A double-acting cylinder of 25 mm bore needs a piston that also carries a magnet for outside switches. From the piston's underside, which lands on the bore's floor: an aluminium disc closes the top at 12 mm, with a spigot 7.9 mm across and 1.4 mm deep. The steel rod's 4.95 mm stem ends 4.3 mm up, under a 9 × 0.8 mm washer and an M3 cap screw with a 3 mm head. Also to be housed are a ring magnet of 24 × 16 × 4 mm, an O-ring of 21 × 2 mm against the bore and one of 4.8 × 1.9 mm on the stem. Pressure reaches 8 bar, the landing force 362 N, the temperature 60 °C. 4,000 pistons are made a year.

Acetal slides on the bore without a guide ring and doesn't screen the magnet. At 4,000 a year turning from rod is enough, and lands, groove and bore come from one chucking, so they run true.

The diameter is 24.85 mm. Warmed to 60 °C, acetal takes up about 0.09 mm of the 0.15 mm play, so it stays free. The seal groove is 21.6 mm across its floor, which squeezes the 2 mm cord by 15%.

A pad 15 mm across and 0.5 mm high lands on the floor and leaves room for air to get under the piston. Round the 10 mm screw recess it bears 362 / 98 = 3.7 MPa. The recess is 4.3 mm deep, which keeps the screw's head 0.5 mm off the floor.

The magnet's seat is 4.15 mm long, so the disc never clamps the brittle ring. The stem seal's gland opens with a 20° ramp.

The part in FreeCAD (millimetres):

```python
"""Piston."""

import FreeCAD as App
import Part
from FreeCAD import Vector
from math import radians, tan

EDGE = 0.3  # broken edges and lead-ins
LEAD = 20


def ramp(d0, d1, angle=LEAD):
    """Length of a cone between two diameters."""
    return abs(d1 - d0) / 2 / tan(radians(angle))


BORE_D = 25
PISTON_D, PISTON_H, SKIRT_H, PAD_D, PAD_H = 24.85, 12, 7.85, 15, 0.5  # the magnet's seat is 0.15 longer than the magnet
PISTON_GROOVE_D = 21.6
PISTON_GROOVE_Z = 2.5
PISTON_GROOVE_W = 2.6
RECESS_D, RECESS_H = 10, 4.3
STEM_GROOVE_D = 8
STEM_GROOVE_H = 2.5
STEM_MOUTH_D = 8.9
MAGNET_SEAT_D = 15.8
SPIGOT_H = 1.4
STEM_HOLE_D = 5


def turned(points):
    """A solid of revolution about Z from (diameter, z) corners."""
    corners = [Vector(d / 2, 0, z) for d, z in points]
    profile = Part.Face(Part.makePolygon(corners + corners[:1]))
    return profile.revolve(Vector(0, 0, 0), Vector(0, 0, 1), 360)


def gland_profile():
    """(diameter, z) corners of the stem seal's gland, from the piston's top down."""
    floor = -SPIGOT_H - STEM_GROOVE_H
    return [(STEM_MOUTH_D, 0), (STEM_GROOVE_D, -ramp(STEM_GROOVE_D, STEM_MOUTH_D)), (STEM_GROOVE_D, floor),
            (STEM_HOLE_D + 2 * EDGE, floor), (STEM_HOLE_D, floor - EDGE)]


piston = turned([
    (0, 0), (PAD_D, 0), (PAD_D, PAD_H), (PISTON_D - 2 * EDGE, PAD_H), (PISTON_D, PAD_H + EDGE),
    (PISTON_D, SKIRT_H - EDGE), (PISTON_D - 2 * EDGE, SKIRT_H), (MAGNET_SEAT_D, SKIRT_H),
    (MAGNET_SEAT_D, PISTON_H - EDGE), (MAGNET_SEAT_D - 2 * EDGE, PISTON_H), (0, PISTON_H)])

groove_base = Vector(0, 0, PISTON_GROOVE_Z)
groove = Part.makeCylinder(BORE_D / 2, PISTON_GROOVE_W, groove_base).cut(
    Part.makeCylinder(PISTON_GROOVE_D / 2, PISTON_GROOVE_W, groove_base))
piston = piston.cut(groove)

piston = piston.cut(Part.makeCylinder(RECESS_D / 2, RECESS_H))

gland = turned([(0, 0), *gland_profile(), (STEM_HOLE_D, -PISTON_H), (0, -PISTON_H)])
piston = piston.cut(gland.translated(Vector(0, 0, PISTON_H)))

result = piston.removeSplitter()
Part.show(result)
```
